At the end of each drone arm, a housing joins a motor to the tube and shelters its controller from rain. The datum is the point where motor axis and tube axis cross at right angles. The 25 mm tube ends 36 mm short of it, with a 3 mm rubber disc on its end and a 2.5 mm locating hole on top at 46 mm. The motor sits 15 mm above the datum on an 18 mm pilot, with four M3 on a 30 mm circle and a 12 × 5.3 mm plug 22.5 mm out, ringed by a foam seal that the motor presses on the housing. A 57 mm round board lies with its top face 9.4 mm below the datum; it and the cap under it are held by three M3 screws at 24.5 mm radius. Thrust is 32 N and torque 0.8 N m. The housing must come off with hand tools; 9,000 are needed a year.

A thin-walled box with a socket, bosses and good heat flow, 9,000 times a year, is a die casting. It is A380, 63 mm across, with walls of 2.2 mm at the open rim and 3.1 mm at the parting line, and a 2.5 mm deck. The deck has no vents: motor pilot and screws fill their holes, and the foam seal closes the 0.25 mm gap round the plug, so rain passing through the motor stays outside.

The socket grips 45 mm of tube. At its mouth the thrust gives 32 × 81 = 2.6 N m, which such a length takes without rocking. It is bored to 25.05 mm, slit underneath and closed by two M3 screws. Clamping alone would let the motor tilt round the tube, so a dog-point M4 screw enters the tube's hole and sets the angle.

Three bosses come down to the board's top face, so the cap's screws clamp board and cap together. The die parts on the tube's axis. Slides form the socket and screw seats; only the bore and the holes are machined.

CAD program (FreeCAD, mm):

```python
"""Pod. Its deck is shut: the motor's pilot, screws and phase plug, with the plug's foam seal, close every hole in it."""

import math
import FreeCAD as App
import Part
from FreeCAD import Vector

M3_CLEAR = 3.4
M3_CORE = 2.5
BOARD_T = 1.6
ARM_L = 370
TUBE_D = 25
TUBE_X = 30
TUBE_L = 304
GROMMET_T = 3
POD_D, POD_HALF, POD_WALL, DECK_T = 63, 15, 2.2, 2.5
CLAMP_D, CLAMP_END = 29.6, -81
CLAMP_EAR_HALF, CLAMP_EAR_Z, CLAMP_SLIT = 7.5, -23.5, 3
CLAMP_SCREW_X, CLAMP_SCREW_Z, CLAMP_SEAT_Y = (-73, -52), -18.5, 7
POD_PORT_D, POD_SEAT_D, POD_MOUTH_D = 20, TUBE_D + 0.05, 26.4
DOG_X = -46
DOG_L = 1.2
DOG_SCREW_L = 5
DOG_PAD_D = 8
POD_BOSS_R, POD_BOSS_D, POD_TAP_L = 24.5, 6.4, 6
VENT_R = 22.5
ESC_Z = -11
PHASE_TURN = 60
PHASE_W = 12
PHASE_L = 5.3
POD_SEAT_X = TUBE_X + TUBE_L + GROMMET_T - ARM_L
PILOT_D = 18
MOTOR_SCREW_R = 15
X, Y, Z = Vector(1, 0, 0), Vector(0, 1, 0), Vector(0, 0, 1)


def turned(x, y, degrees):
    c, s = math.cos(math.radians(degrees)), math.sin(math.radians(degrees))
    return x * c - y * s, x * s + y * c


def lathe_section(points):
    """Half a section, as (radius, height), for a revolve about z."""
    corners = [Vector(r, 0, z) for r, z in points]
    return Part.Face(Part.makePolygon(corners + corners[:1]))


def along_x(points):
    """Half a section, as (x, radius), for a revolve about x."""
    corners = [Vector(x, 0, r) for x, r in points]
    return Part.Face(Part.makePolygon(corners + corners[:1]))


def joined(arcs):
    """A closed wire of the arcs, in order, and the lines between them."""
    edges = []
    for arc, following in zip(arcs, arcs[1:] + arcs[:1]):
        edges += [arc, Part.makeLine(arc.Vertexes[-1].Point, following.Vertexes[0].Point)]
    return Part.Wire(edges)


def rounded_rectangle(first, last, half, radius, z):
    """A rectangle from first to last in x and half to each side in y."""
    corners = ((last - radius, half - radius, 0), (first + radius, half - radius, 90),
               (first + radius, radius - half, 180), (last - radius, radius - half, 270))
    return joined([Part.makeCircle(radius, Vector(x, y, z), Z, a, a + 90) for x, y, a in corners])


def slot(length, width, z=0):
    """A slot along x, centred on the z axis, by its overall size."""
    half = (length - width) / 2
    return joined([Part.makeCircle(width / 2, Vector(half, 0, z), Z, -90, 90),
                   Part.makeCircle(width / 2, Vector(-half, 0, z), Z, 90, 270)])


def tapered_slot(length, width, height, taper):
    """A slot that narrows upwards, by taper degrees on each wall."""
    inset = 2 * height * math.tan(math.radians(taper))
    return Part.makeLoft([slot(length, width), slot(length - inset, width - inset, height)], True, True)


def phase_outline(grow=0):
    return Part.Face(slot(PHASE_W + 2 * grow, PHASE_L + 2 * grow))


PHASE_AT = App.Placement(Vector(), App.Rotation(Z, PHASE_TURN - 90)) * App.Placement(Vector(0, VENT_R, 0), App.Rotation())
ESC_TOP, DOG_TOP = ESC_Z + BOARD_T, TUBE_D / 2 - DOG_L + DOG_SCREW_L
POD_BOSSES = [turned(POD_BOSS_R, 0, a) for a in (0, 120, 240)]
MOTOR_SCREWS = [turned(MOTOR_SCREW_R, 0, a) for a in (45, 135, 225, 315)]
POD_ROOM_R = POD_D / 2 - 0.4 - POD_WALL


def socket_core():
    """The tube's socket as cast, with its lead-in, and the cable port behind it."""
    section = along_x([(CLAMP_END, 0), (CLAMP_END, POD_MOUTH_D / 2), (CLAMP_END + 1.5, TUBE_D / 2 - 0.3), (POD_SEAT_X, TUBE_D / 2 - 1.2),
                       (POD_SEAT_X, POD_PORT_D / 2), (-22, POD_PORT_D / 2 - 0.5), (-22, 0)])
    return section.revolve(Vector(), X, 360)


def pod_casting():
    """The pod as it leaves the die, which parts at z = 0; slides form the tube's socket and the screw seats."""
    ceiling = POD_HALF - DECK_T
    casting = lathe_section([(0, -POD_HALF), (POD_D / 2 - 0.4, -POD_HALF), (POD_D / 2, 0), (POD_D / 2 - 1, POD_HALF), (0, POD_HALF)]).revolve(Vector(), Z, 360)
    casting = casting.makeFillet(1.4, [e for e in casting.Edges if e.CenterOfMass.z > POD_HALF - 0.01])
    clamp = Part.makeCylinder(CLAMP_D / 2, -CLAMP_END - POD_D / 3, Vector(CLAMP_END, 0, 0), X)
    dog_pad = Part.makeCone(DOG_PAD_D / 2 + 0.5, DOG_PAD_D / 2, 4, Vector(DOG_X, 0, DOG_TOP - 4))
    ears = Part.makeLoft([
        rounded_rectangle(CLAMP_END + 0.5, -36, CLAMP_EAR_HALF + 0.35, 2, -10),
        rounded_rectangle(CLAMP_END + 3, -46, CLAMP_EAR_HALF, 2, CLAMP_EAR_Z),
    ], True, False)
    casting = casting.multiFuse([clamp, dog_pad, ears]).removeSplitter()

    room = lathe_section([(0, -POD_HALF), (POD_ROOM_R, -POD_HALF), (POD_ROOM_R - 1, ceiling), (0, ceiling)]).revolve(Vector(), Z, 360)
    room = room.makeFillet(1, [e for e in room.Edges if e.CenterOfMass.z > ceiling - 0.01])
    boss = tapered_slot(6 + POD_BOSS_D, POD_BOSS_D, ceiling - ESC_TOP + 1, -1.5).translated(Vector(POD_BOSS_R + 3, 0, ESC_TOP))
    room = room.cut([boss.rotated(Vector(), Z, a) for a in (0, 120, 240)])
    casting = casting.cut(socket_core().fuse(room))

    slit = tapered_slot(82, CLAMP_SLIT + 0.6, 14, 2.5).translated(Vector(CLAMP_END, 0, CLAMP_EAR_Z))
    casting = casting.cut(slit)
    casting = casting.cut([Part.makeCylinder(3.2, 2, Vector(x, CLAMP_SEAT_Y, CLAMP_SCREW_Z), Y) for x in CLAMP_SCREW_X])
    phase = phase_outline(0.25).extrude(Vector(0, 0, DECK_T + 1))
    phase = phase.transformed(PHASE_AT.toMatrix()).translated(Vector(0, 0, ceiling - 0.5))
    return casting.cut(phase).removeSplitter()


pod = pod_casting()
pod = pod.cut(Part.makeCylinder(POD_SEAT_D / 2, -CLAMP_END, Vector(POD_SEAT_X + CLAMP_END, 0, 0), X))
pod = pod.cut(Part.makeCylinder(2, DOG_TOP, Vector(DOG_X, 0, 0)))  # M4

deck_hole_z = POD_HALF - 1.5 * DECK_T
pod = pod.cut(Part.makeCylinder(PILOT_D / 2, 3 * DECK_T, Vector(0, 0, deck_hole_z)))
pod = pod.cut([Part.makeCylinder(M3_CLEAR / 2, 3 * DECK_T, Vector(x, y, deck_hole_z)) for x, y in MOTOR_SCREWS])

for x in CLAMP_SCREW_X:
    pod = pod.cut(Part.makeCylinder(M3_CLEAR / 2, 10, Vector(x, 0, CLAMP_SCREW_Z), Y))
    pod = pod.cut(Part.makeCylinder(1.5, 10, Vector(x, -10, CLAMP_SCREW_Z), Y))  # M3
for x, y in POD_BOSSES:
    pod = pod.cut(Part.makeCylinder(1.5, POD_TAP_L, Vector(x, y, ESC_TOP)))  # M3
    pod = pod.cut(Part.makeCylinder(M3_CORE / 2, POD_TAP_L + 2, Vector(x, y, ESC_TOP)))

result = pod.removeSplitter()
Part.show(result)
```
